Design a cover for a relay and a braking resistor on an open electronics shelf. The robot works in greenhouses, so expect drips, dust and 45 °C. Forty a year.

The datum is on the shelf's top, midway between two 3.4 mm holes that lie 50 mm apart along x (forward); y is to the left.
- Relay: 28 x 28 mm with 2 mm corner radii, 26 high, centred at (13, 22). Its 12 mm wide foot reaches back to y = -4.
- Resistor: 19 mm along x, 21 over its ears, 10 high, centred at (-11, 6).
- Leads: 7 mm at y = 32 and 4 mm at y = 18, both arriving from behind; a 10 mm conduit leaving to the left at x = 21. All run 13 mm above the shelf.

The leads are already connected when the cover goes on. Room: x up to 38, y from -11 to 46, height 45 mm. The screws come from under the shelf.

Because the leads are in place first, the hood has to drop over them. Its two rear slots and the one on the left are therefore open at the bottom, each 0.6 mm wider than its lead.

I print it in PA12: forty a year don't justify a mould, and the slots and inner bosses come for nothing. The foot is 68 x 52 mm and the height 34 mm, with 2 mm walls and a 2.5 mm roof. The walls lean in by 6 degrees, which brings the left one to about 1.3 mm from the relay's top edge. A foot 50 mm across would leave only about 0.3 mm there, and that is too tight: printed PA12 strays by about 0.3 mm, which can use up the whole gap and set the wall against the relay. At 52 mm the hood spans y = -10 to 42, still within the room.

Two 7 mm bosses run from the shelf up to the roof, over the shelf's holes. Each has a 2.3 mm hole, 11 mm deep, for a tapping screw from below, so no screw pierces the roof and lets drips in.

CAD program (CadQuery, mm):

```python
"""Relay hood. Covers the servo relay and its resistor; it drops over their leads and the conduit.

The origin is on the shelf's top, 16 mm to the left of the brief's datum. RELAY_HOOD_AT, ADAPTER_AT, MID_Z, LEAD_Z and the leads' y are
measured in the whole robot, where this origin is at (801, -48, 295).
"""

import cadquery as cq

MID_Z = 290
SHELF_T = 5
HOOD_WALL = 2
HOOD_DRAFT = 6
HOOD_ROOF = 2.5
HOOD_CORNER = 9
ADAPTER_AT = (822, 49)
RELAY_HOOD, RELAY_HOOD_AT, RELAY_HOOD_SCREWS = (68, 52, 34), (801, -48), [(-25, -16), (25, -16)]
CONDUIT_D, SERVO_LEAD, COIL_LEAD, LEAD_Z = 10, (-32, 7), (-46, 4), 308  # y and diameter of the leads at the relay


def drafted_block(length, width, height, corner):
    outline = cq.Sketch().rect(length, width).vertices().fillet(corner)
    return cq.Workplane("XY").placeSketch(outline).extrude(height, taper=HOOD_DRAFT)


def drafted_hood(size):
    """Open below."""
    length, width, height = size
    hood = drafted_block(length, width, height, HOOD_CORNER).faces(">Z").edges().fillet(4)
    return hood.cut(
        drafted_block(length - 2 * HOOD_WALL, width - 2 * HOOD_WALL, height - HOOD_ROOF, HOOD_CORNER - HOOD_WALL)
    )


def slot(plane, at, d, top, depth):
    """An upright slot for a lead or conduit, from below the rim up to top."""
    return (
        cq.Workplane(plane)
        .center(at, (top - d) / 2)
        .slot2D(top + d + d + 0.6, d + 0.6, 90)
        .extrude(-depth)
    )


(length, width, height), (x, y), level = RELAY_HOOD, RELAY_HOOD_AT, LEAD_Z - MID_Z - SHELF_T
hood = drafted_hood(RELAY_HOOD)
for at, d in (SERVO_LEAD, COIL_LEAD):
    hood = hood.cut(slot("YZ", at - y, d, level, length))
hood = hood.cut(slot("XZ", ADAPTER_AT[0] - x, CONDUIT_D, level, width))
hood = hood.union(cq.Workplane("XY").pushPoints(RELAY_HOOD_SCREWS).circle(7 / 2).extrude(height - 1))
hood = hood.cut(cq.Workplane("XY").pushPoints(RELAY_HOOD_SCREWS).circle(2.3 / 2).extrude(11))

result = hood
```
